Please design the top cover of a scrubbing head that works outdoors in sun and spray. Heights are from the glass; x runs through the brush shafts, y to the pole.

The lower shell meets it at height 159 on a rounded triangle, 398 wide, from y −47 to 171. Its lip, 1.4 wide and 2.5 high, runs 2 mm inside the outline and squeezes a 2 mm sponge cord. Tapping screws 3.5 mm thick enter 13.5 mm from below at (±185, −3), (±52, −30), (±135, 47) and (±62, 100), and from height 200 at (17, 153).

Inside are motors at (±91, 0), in cups 47.5 across at height 203, with terminals up to 234. Gearboxes reach 172. A hinge tongue leaves the rear at x −18 to −3, up to 184, in foam. A 26 × 14 grommet sits in the seam at (47, 149), facing 37° from x. Yearly need: 4,000.

Sunlight and 4,000 covers a year point to ASA, injection moulded and parted at the seam. The wall is 2.5 mm. It thickens to 3.9 mm at the rim to make room for a groove 1.9 mm wide and 3.8 mm deep. The 2 mm cord sticks in that groove, and the lip leaves it 1.3 mm, a squeeze of a third.

Two closed towers, 54 mm across, cover the motors. They clear the cups by about 1.7 mm and the terminals by 5.5 mm. There are no vents, because spray would enter.

The deck lies at 180 mm, which is too low for the hinge tongue and the rear screw. A spine up to 224 mm gives them room and runs flush into the rear wall. A domed plateau and a round boss complete the top. The screws bite in 7 mm posts with 2.9 mm pilot holes, all drawn downwards with the core.

CAD program (build123d, mm):

```python
"""Upper shell."""

import functools
import math
from build123d import *

DOWN = (Align.CENTER, Align.CENTER, Align.MAX)
SIDES = (-1, 1)  # left, right
TOWER_X = 91  # each motor from the middle
HINGE_Y, HINGE_Z = 194, 153  # pole hinge
TILT_HIGH = 75
WALL = 2.5
SEAM_Z = 159
DECK_Z = 180
FRONT_Y, TAIL_Y, END_X, END_Y = -47, 171, 199, -4
FRONT_R, REAR_R, FLANK_R, TAIL_R = 43, 64, 335, 7  # corners and hollow flanks in plan
FLANK_ANGLE = 63  # where the rear corner runs into the flank
SHELL_DRAFT = 2
EDGE_R, BLEND_R, SMALL_BLEND_R = 3.5, 2, 1.5
ROOT_Z = DECK_Z - 12  # towers, plateau and spine rise from inside the deck
PLATEAU_Y, PLATEAU_R, PLATEAU_DRAFT = 87, 126, 20  # round front of the plateau
CROWN_Y, CROWN_Z, CROWN_R = 62, 196, 620  # its domed top
SCOOP_AT, SCOOP_R, SCOOP_Z, SCOOP_DRAFT = (238, 275), 235, 179, 8  # its hollow rear walls, with a bevel below
SPINE_Z, SPINE_DRAFT = 224, 5
SPINE_PLAN = [(0, -27), (31, -6), (27, 166.5)]  # point, shoulder and rear corner of its top
BOSS_Y, BOSS_D, BOSS_Z = 57, 54, 241
TOWER_D, TOWER_Z, TOWER_DRAFT = 54, 242, 1.5
DIMPLE_D, DIMPLE_DEPTH = 8, 0.4
RIM_T = 3.9
GROOVE_W = 1.9
GROOVE_H = 3.8
TAPE_GAP = 1.2
SHELL_SCREWS = [(185, -3, 177), (52, -30, 177), (135, 47, 177), (62, 100, 188)]  # x, y, end of the pilot hole; on both sides
TAIL_SCREW = (17, 153, 200, 220.5)  # x, y, top of its well, end of the pilot hole; it shuts the seam between tongue and grommet
WELL_DRAFT = 0.7
POST_D = 7
PILOT_D = 2.9
LEAD_ANGLE = 37  # where the tube and the lead leave the right flank
GROMMET_L = 26
GROMMET_H = 14
BARREL_R = 21
TONGUE_FACE = -3
TONGUE_BACK = -18
TONGUE_LOW_Z = 141
SOCKET_D = 40
SOCKET_START = 22
SOCKET_END_DRAFT = 1.5


def polar(r, angle, centre=(0, 0)):
    return centre[0] + r * math.cos(math.radians(angle)), centre[1] + r * math.sin(math.radians(angle))


def slope(angle):
    return math.tan(math.radians(angle))


def heading(a, b):
    return math.degrees(math.atan2(b[1] - a[1], b[0] - a[0]))


REAR_CENTRE = (END_X - REAR_R, END_Y)
FLANK_CENTRE = polar(REAR_R + FLANK_R, FLANK_ANGLE, REAR_CENTRE)
GROMMET_AT = polar(FLANK_R + RIM_T / 2, 180 + LEAD_ANGLE, FLANK_CENTRE)
GROMMET_PLACE = Location((*GROMMET_AT, SEAM_Z), (0, 0, LEAD_ANGLE))  # x points out of the housing
WELLS = [(s * x, y, SEAM_Z, pilot) for x, y, pilot in SHELL_SCREWS for s in SIDES] + [TAIL_SCREW]
SOCKET_RIM = (SOCKET_START + SOCKET_D / 2 * slope(SOCKET_END_DRAFT), math.sqrt((SOCKET_D / 2) ** 2 - TONGUE_FACE**2))
OVERRUN = math.degrees(math.acos(BARREL_R / math.hypot(*SOCKET_RIM))) - heading((0, 0), SOCKET_RIM)
BACK_ANGLE = TILT_HIGH - OVERRUN
BACK_TOP = polar((HINGE_Y - TAIL_Y + 1 + polar(BARREL_R, BACK_ANGLE)[0]) / math.sin(math.radians(BACK_ANGLE)), BACK_ANGLE + 90, polar(BARREL_R, BACK_ANGLE))
TONGUE_TOP_Z = HINGE_Z + BACK_TOP[1]


def turned(points, base=0):
    """Half section of a round piece, from (radius, height) points."""
    with BuildSketch(Plane.XZ) as section:
        with BuildLine():
            Polyline(*[(r, z - base) for r, z in points], close=True)
        make_face()
    return section.sketch


def peg(d, start, end, draft):
    """A drafted round, d across at height start, that narrows toward height end."""
    with BuildPart() as solid:
        revolve(turned([(0, start), (d / 2, start), (d / 2 - abs(end - start) * slope(draft), end), (0, end)]), Axis.Z)
    return solid.part


def housing_plan(inset, z):
    """The housing's rounded triangle, drawn in by inset."""
    flank, tail_y = FLANK_R + inset, TAIL_Y - inset
    tail_x = FLANK_CENTRE[0] - math.sqrt(flank**2 - (FLANK_CENTRE[1] - tail_y) ** 2)
    turn = polar(REAR_R - inset, FLANK_ANGLE, REAR_CENTRE)
    with BuildSketch(Plane.XY.offset(z)) as plan:
        with BuildLine():
            Line((FRONT_R - END_X, FRONT_Y + inset), (END_X - FRONT_R, FRONT_Y + inset))
            Line((-tail_x, tail_y), (tail_x, tail_y))
            for s in SIDES:
                RadiusArc((s * (END_X - FRONT_R), FRONT_Y + inset), (s * (END_X - inset), END_Y), -s * (FRONT_R - inset))
                RadiusArc((s * (END_X - inset), END_Y), (s * turn[0], turn[1]), -s * (REAR_R - inset))
                RadiusArc((s * turn[0], turn[1]), (s * tail_x, tail_y), s * flank)
        make_face()
        fillet(plan.vertices().group_by(Axis.Y)[-1], TAIL_R - min(inset, WALL))
    return plan.sketch


def tiers(*levels):
    """A solid of the housing's plan through (inset, height) levels."""
    with BuildPart() as solid:
        loft([housing_plan(inset, z) for inset, z in levels], ruled=True)
    return solid.part


def spine_plan(inset, z):
    point, shoulder, rear = SPINE_PLAN
    with BuildSketch(Plane.XY.offset(z)) as plan:
        Polygon(point, shoulder, rear, (-rear[0], rear[1]), (-shoulder[0], shoulder[1]), align=None)
        offset(amount=(SPINE_Z - z) * slope(SPINE_DRAFT) - inset, kind=Kind.INTERSECTION)
    return plan.sketch


def drum(d, top, foot, inset):
    """A round cap with a drafted side and a rounded rim."""
    with BuildPart() as cap:
        add(peg(d - 2 * inset + 2 * (top - foot) * slope(TOWER_DRAFT), foot, top - inset, TOWER_DRAFT))
        fillet(cap.edges().group_by(Axis.Z)[-1], 1 if inset else 2.5)
    return cap.part


def scoop(inset):
    """Hollows a rear flank: the plateau's wall and the bevel under it."""
    r, z = SCOOP_R + inset, SCOOP_Z - inset * slope(22.5)
    with BuildPart() as tool:
        revolve(turned([(0, z - 18), (r - 18, z - 18), (r, z), (r + 25 * slope(SCOOP_DRAFT), z + 25), (0, z + 25)]), Axis.Z)
        fillet(tool.edges().filter_by_position(Axis.Z, z - 0.1, z + 0.1), BLEND_R + inset)
    return tool.part


def plateau(inset):
    """The low dome between the towers, as a whole disc."""
    reach = 170
    with BuildSketch(Plane.XZ) as crown:
        with BuildLine():
            rim = (reach, CROWN_Z - CROWN_R + math.sqrt((CROWN_R - inset) ** 2 - reach**2))
            RadiusArc((0, CROWN_Z - inset), rim, CROWN_R - inset)
            Polyline(rim, (reach, SEAM_Z), (0, SEAM_Z), (0, CROWN_Z - inset))
        make_face()
    with BuildPart() as dome:
        revolve(crown.sketch, Axis.Z)
    with BuildPart() as disc:
        with Locations((0, PLATEAU_Y)):
            add(peg(2 * (PLATEAU_R - inset + (DECK_Z - ROOT_Z) * slope(PLATEAU_DRAFT)), ROOT_Z, CROWN_Z + 4, PLATEAU_DRAFT), rotation=(0, 0, 90))
        with Locations((0, CROWN_Y)):
            add(dome.part, rotation=(0, 0, 90), mode=Mode.INTERSECT)
        if not inset:
            fillet(disc.faces().sort_by(Axis.Z)[-1].outer_wire().edges(), BLEND_R)
            with Locations((0, PLATEAU_Y, DECK_Z)):
                Cylinder(PLATEAU_R + 3 * BLEND_R, 2, align=DOWN, rotation=(0, 0, 90))  # a patch of deck for its foot to blend into
            fillet(disc.edges(Select.NEW).group_by(Axis.Z)[-1], BLEND_R)
    return disc.part


@functools.cache
def upper_skin(inset=0):
    """The upper shell as one solid; with inset, the room in it."""
    top = DECK_Z - inset
    with BuildPart() as spine:
        loft([spine_plan(inset, ROOT_Z + 1), spine_plan(inset, SPINE_Z - inset)], ruled=True)
        fillet(spine.edges().filter_by_position(Axis.Z, DECK_Z, SPINE_Z), 1 if inset else 3)
        with Locations((0, BOSS_Y)):
            add(drum(BOSS_D, BOSS_Z, SPINE_Z - 10, inset), rotation=(0, 0, 90))
        if not inset:
            fillet(spine.edges(Select.NEW), SMALL_BLEND_R)
    with BuildPart() as crown:
        add(plateau(inset))
        if not inset:
            add(spine.part)
            fillet(crown.edges(Select.NEW), BLEND_R)
        extrude(housing_plan(inset + 5, SEAM_Z), CROWN_Z + 8 - SEAM_Z, dir=(0, 0, 1), mode=Mode.INTERSECT)
    with BuildPart() as skin:
        rim, draft = (RIM_T, WELL_DRAFT) if inset else (0, SHELL_DRAFT)  # the wall thickens toward its groove
        add(tiers((rim, SEAM_Z), (rim + (top - SEAM_Z) * slope(draft), top)))
        fillet(skin.edges().group_by(Axis.Z)[-1], 1 if inset else EDGE_R)
        add(crown.part)
        with Locations(*[(s * SCOOP_AT[0], SCOOP_AT[1]) for s in SIDES]):
            add(scoop(inset), rotation=(0, 0, 90), mode=Mode.SUBTRACT)
        add(spine.part)
        for s in SIDES:
            with Locations((s * TOWER_X, 0)):
                add(drum(TOWER_D, TOWER_Z, ROOT_Z, inset), rotation=(0, 0, -90))
            if not inset:
                fillet(skin.edges(Select.NEW), BLEND_R)
                with Locations((s * TOWER_X, 0)):
                    add(peg(DIMPLE_D, TOWER_Z, TOWER_Z - DIMPLE_DEPTH, 60), mode=Mode.SUBTRACT)
        if not inset:  # the blend of the plateau's two rear edges runs on round the bevels
            rear = skin.edges().filter_by(lambda edge: edge.length > 100).filter_by_position(Axis.Z, DECK_Z + 3, CROWN_Z)
            fillet([min(rear, key=lambda edge: edge.distance_to((s * SCOOP_AT[0], SCOOP_AT[1], CROWN_Z))) for s in SIDES], SMALL_BLEND_R)
        split(bisect_by=Plane((0, TAIL_Y - rim, SEAM_Z), z_dir=(0, *polar(-1, draft))))  # the spine's rear face runs flush into the tail's wall
    return skin.part


def seam_openings():
    """What the grommet and the hinge's tongue take out of both shells."""
    low, high = TONGUE_LOW_Z - TAPE_GAP, TONGUE_TOP_Z + TAPE_GAP
    left, right, flare = TONGUE_BACK - TAPE_GAP, TONGUE_FACE + TAPE_GAP, (high - SEAM_Z) * slope(0.55)
    with BuildPart() as openings:
        with BuildSketch(Plane.XZ.offset(-TAIL_Y - 2)):
            Polygon((left, low), (right, low), (right + flare, SEAM_Z), (right, high), (left, high), (left - flare, SEAM_Z), align=None)
        extrude(amount=14)
        with BuildSketch(Plane(GROMMET_PLACE * Plane.YZ.location)):
            SlotOverall(GROMMET_L, GROMMET_H)
        extrude(amount=4, both=True)
    return openings.part


def seam_band(width, height):
    """A drafted band that stands on the seam, all round, in the middle of the upper shell's rim."""
    outer, inner, taper = (RIM_T - width) / 2, (RIM_T + width) / 2, height * slope(1.2)
    with BuildPart() as band:
        add(tiers((outer, SEAM_Z), (outer + taper, SEAM_Z + height)))
        add(tiers((inner, SEAM_Z), (inner - taper, SEAM_Z + height)), mode=Mode.SUBTRACT)
    return band.part


with BuildPart() as room:
    add(upper_skin(WALL))
    for x, y, foot, pilot in WELLS:
        with Locations((x, y)):
            add(peg(POST_D + 2 * (pilot + 8 - foot) * slope(WELL_DRAFT), pilot + 8, foot, WELL_DRAFT), mode=Mode.SUBTRACT)
            add(peg(PILOT_D, foot, pilot, 0.5))
with BuildPart() as shell:
    add(upper_skin())
    add(room.part, mode=Mode.SUBTRACT)
    add(seam_band(GROOVE_W, GROOVE_H), mode=Mode.SUBTRACT)
    add(seam_openings(), mode=Mode.SUBTRACT)

result = shell.part
```
